A battery robot climbs its rail by pinching the web between two driven wheels. The tyre is what touches the steel.
- Wheel: a steel rim 116 in diameter and 24 wide. A rib, 119 in diameter and 10 wide, runs round its middle.
- The wheel's axis stands 65 from the web's face.
- The tyre is pressed on with 430 N and drives with up to 135 N.
- The rail is wet and carries coal dust.
- Firedamp may be present, so the tyre must not hold a charge: under 1 GΩ.
- It must not creep round the rim or walk off sideways.
- Needed: 240 a year.

Grip on dirty steel and resistance to wear point to polyurethane, here a static-dissipative TPU. A loose ring could creep, so the tyre is injected round the primed wheel in a mould.

The rim and the distance to the web set the main sizes: 130 outside and 24 wide. That leaves 7 of rubber beside the rib and 5.5 over it. The bore follows the rib closely, so the rib blocks any sideways movement, and the bond stops it from turning.

The bond has an easy task. At the rim the drive force is 135 × 65 / 58 = 151 N. It passes mainly through the rubber behind the patch that touches the web, not round the whole rim. Taken on a strip only 10 long and 24 wide, or 240 mm², that is 0.63 MPa, and a sound bond of polyurethane to primed steel bears several MPa.

The tread is cylindrical because the web is flat and parallel to the axis. Its two outer edges are rounded with 1 mm, so no sharp lip is left to tear.

The part in build123d (millimetres):

```python
"""Drive tyre."""

import math
from build123d import *

DRIVE_D = 130
DRIVE_W = 24
DRIVE_CORE = 116
RIM_RIB = 1.5
DRIVE_RIB = 10


def outline(points, plane=Plane.XY):
    """A face through points (u, v), each with its corner radius if it has one."""
    turn = sum(a[0] * b[1] - b[0] * a[1] for a, b in zip(points, [*points[1:], points[0]]))
    points = list(points if turn > 0 else points[::-1])
    spots, edges = [], []
    for before, here, after in zip([points[-1], *points], points, [*points[1:], points[0]]):
        p, radius = Vector(here[:2]), here[2] if len(here) > 2 else 0
        back, on = (Vector(before[:2]) - p).normalized(), (Vector(after[:2]) - p).normalized()
        half = math.acos(max(back.dot(on), -1)) / 2
        reach = radius / math.tan(half)
        spots.append((p + back * reach, p + (back + on).normalized() * (radius / math.sin(half) - radius) if radius else None, p + on * reach))
    for (start, middle, end), following in zip(spots, [*spots[1:], spots[0]]):
        if middle is not None:
            edges.append(Edge.make_three_point_arc(start, middle, end))
        if (following[0] - end).length > 1e-6:
            edges.append(Edge.make_line(end, following[0]))
    return plane * Face(Wire(edges))


def stepped(steps, edge=0.5):
    """Points along steps (diameter, from z, to z), with each end and outer shoulder chamfered; a negative edge gives a bore's."""
    points = []
    for k, (d, start, end) in enumerate(steps):
        before, after = (min((d - steps[n][0]) / (2 * edge), 1) if 0 <= n < len(steps) else 1 for n in (k - 1, k + 1))
        points += [(round(d - 2 * edge * before, 3), start), (d, start + abs(edge))] if before > 0 else [(d, start)]
        points += [(d, end - abs(edge)), (round(d - 2 * edge * after, 3), end)] if after > 0 else [(d, end)]
    return points


def rim(core, width, rib, start=0):
    """The steps of a wheel's rim, with a rib round its middle."""
    low, high = (start + (width + s * rib) / 2 for s in (-1, 1))
    return [(core, start, low), (core + 2 * RIM_RIB, low, high), (core, high, start + width)]


core = DRIVE_CORE
width = DRIVE_W
rib = DRIVE_RIB
small = DRIVE_D
large = DRIVE_D

seat = [(core, 0), *stepped(rim(core, width, rib), 0.3)[2:-2], (core, width)]
with BuildPart() as ring:
    revolve(outline([(small / 2, 0, 1), (large / 2, width, 1), *[(d / 2, z) for d, z in seat[::-1]]], Plane.XZ), Axis.Z)

result = ring.part
```
